Behind this removable panel, a pipetting head slides into its carriage from the right. The panel closes the opening and holds the head home.

Positions: x right from the carriage's middle, y back from the head's centre, z over the underside.
- Opening: y -56 to 64, open below and at the rear. Its top is at z 106 in front, 113.5 at y -10 and 117.6 at the rear. The skin round it lies at about x 80.
- The head's lug has its face at x 71. An M5 stud passes it at y 55.5, z 27, up to x 85, in a 5.5 mm hole that is chamfered to 6.7 mm at this face. A hand nut clamps the panel with up to 300 N.
- Frame plate: outer face at x 61, with 4.4 mm holes at y -51.5, z 8.7 and 51.
- A reed switch ends at x 64.6, y 59, z 80. It must sense the panel by a magnet of 5 x 10 mm.
- Removed often, by hand; 500 a year.

One stud near the rear edge has to hold the whole panel. Two pins at the front therefore reach into the frame plate's holes and stop it turning. They are 4.2 mm across at the root, 19.6 mm long and drafted, and enter the plate by 4 mm.

Round the stud, an 11 mm boss reaches 5.6 mm inward to the lug. The nut's force goes straight through it to the head, and doesn't bend the panel. At 300 N the boss's end sees about 5.3 MPa, which ABS takes.

The magnet sits in a socket moulded on the inside, and ends 2 mm before the switch. With the panel off, the switch loses it.

The panel is flat, 3 mm thick, and follows the opening with a gap of 0.4 mm. Its pins, boss and socket all point the same way, so a simple two-part tool moulds it in ABS V0, without slides.

The model, in OpenSCAD:

```openscad
// Side cover.

$fn = 96;
eps = 0.01;

DRAFT = 0.6;  // degrees, on mouldings
WALL = 3;  // of the large covers
SIDE_X = 55;  // the frame plate's inner face
COVER_BACK = 64;
BLISTER_FRONT = -58;
BLISTER_TOP = [120, 108];
STUD_Y = 55.5;
STUD_Z = 27;
DOOR_X = 76.6;
DOOR_PINS = [[-51.5, 8.7], [-51.5, 51]];  // y, z
COVER_SENSOR_AT = [59, 80];  // y, z; faces a magnet in the side cover
MAGNET_D = 5;
MAGNET_L = 10;
HEAD_X = 65;
LUG_T = 6;

function unit(v) = v / norm(v);

// The arc that rounds convex corner p, coming from a and going on to b, counterclockwise.
function rounded(a, p, b, r, steps = 24) =
    let (
        u = unit(a - p),
        v = unit(b - p),
        half = acos(u * v) / 2,
        centre = p + unit(u + v) * r / sin(half),
        first = p + u * r / tan(half) - centre,
        start = atan2(first[1], first[0]),
        sweep = 180 - 2 * half
    )
    [for (i = [0:steps]) let (t = start + sweep * i / steps) centre + r * [cos(t), sin(t)]];

// Drawn in y, z.
module blister_outline(grow) {
    back = COVER_BACK + 8;
    top = BLISTER_TOP[0] + grow;
    front = BLISTER_FRONT - grow;
    high = [back, top];
    bend = [-10, top - 4.5];
    brow = [front, BLISTER_TOP[1] + grow];
    foot = [front, -8];
    polygon(concat(
        [[back, -8], high],
        rounded(high, bend, brow, 300),
        rounded(bend, brow, foot, 11 + grow),
        [foot]
    ));
}

// Places children on the door's inner face at (y, z), with their z pointing inward.
module inside(at) {
    translate([DOOR_X, at[0], at[1]]) rotate([0, -90, 0]) children();
}

// A tapered boss, rooted in the face below it.
module boss(d, height, taper = 0) {
    rotate_extrude()
        polygon([
            [0, -eps], [d / 2, -eps], [d / 2, 0],
            [d / 2 - height * tan(taper), height], [0, height]
        ]);
}

module magnet_socket() {
    rotate_extrude()
        polygon([
            [MAGNET_D / 2 + 0.05, -eps], [MAGNET_D / 2 + 1.6, -eps],
            [MAGNET_D / 2 + 1.6, 0], [MAGNET_D / 2 + 1.4, MAGNET_L],
            [MAGNET_D / 2 + 0.15, MAGNET_L], [MAGNET_D / 2 + 0.05, 0]
        ]);
}

module door() {
    difference() {
        union() {
            translate([DOOR_X, 0, 0]) rotate([90, 0, 90])
                linear_extrude(WALL)
                    intersection() {
                        blister_outline(-2.4);
                        translate([-70, 0.5]) square([COVER_BACK + 70, 130 - 0.5]);
                    }
            inside([STUD_Y, STUD_Z]) boss(11, DOOR_X - HEAD_X - LUG_T, 1);  // bears on the head's lug
            for (pin = DOOR_PINS)
                inside(pin) boss(4.2, DOOR_X - SIDE_X - 2, DRAFT);
            inside(COVER_SENSOR_AT) magnet_socket();  // a socket for the magnet
        }
        translate([DOOR_X + WALL + eps, STUD_Y, STUD_Z]) rotate([0, -90, 0])
            cylinder(d = 5.6, h = 10 + eps);
    }
}

door();
```
